- Job: receives one blade of a fork truck, so that a 1,165 kg handling arm can be lifted by its base. Four are fitted, two on each side.
- Blade: up to 150 mm wide and 50 mm thick. It passes straight through and lifts from inside.
- Load: up to 4.6 kN upward on one pocket, as the arm's weight is not centred. The blade may lie anywhere across the opening.
- Datum: the underside of a steel bracket, 73 mm above the floor.
- Neighbours: the bracket's end face, 88 mm wide, from 0 to 25 mm above the datum; above it, flush with that face, a steel backing plate 100 mm wide, up to 97 mm. The pocket is held on these two only, from one side.
- Surroundings: wet, dusty casting shop.
- Needed: 16,000 a year.

The pocket hangs from one side, so its roof has to carry the blade's load back to that side. A closed box gives the blade a guide all round and needs no forming: rectangular tube, sawn to length.

The tube is 200 × 100 mm with a 10 mm wall. Its 180 × 80 mm opening leaves 30 mm beside the widest blade and 30 mm above the thickest.

For the wall I take the roof as a plain cantilever and ignore the help of the outer side. With the widest blade against that side, 4.6 kN acts 105 mm from the inner wall. On a roof 100 mm long and 10 mm thick this gives 483,000 / 1,667 = 290 MPa. S355 bears that. An 8 mm wall would reach about 470 MPa in the same sum.

A narrower blade can lie farther out. One of 100 mm acts 130 mm from the inner wall, and the plain cantilever then reaches 598,000 / 1,667 = 359 MPa, just past the 355 MPa of S355. Here the outer side's help has to count: it ties the roof to the floor. Even with the whole load at that side, each carries half, and 2,300 × 180 / 1,667 = 248 MPa. The 10 mm wall bears that; an 8 mm wall would reach 397 MPa.

The length of 100 mm matches the backing plate, so the welds run along its full width. The sawn ends are tumbled to take off the burrs, and the pocket is painted after welding.

The part in CadQuery (millimetres):

```python
"""Fork pocket. The origin is the middle of one sawn end; x points away from the bracket, y up, z along the blade.

The bracket's end face lies at x = -100, and the brief's datum at y = -39."""

import cadquery as cq

POCKET_TUBE = (200, 100, 10, 15)
POCKET_LENGTH = 100

w, h, t, r = POCKET_TUBE

bore = (
    cq.Workplane("XY")
    .rect(w - 2 * t, h - 2 * t)
    .extrude(POCKET_LENGTH)
    .edges("|Z")
    .fillet(r - t)
)

result = (
    cq.Workplane("XY")
    .rect(w, h)
    .extrude(POCKET_LENGTH)
    .edges("|Z")
    .fillet(r)
    .cut(bore)
)
```
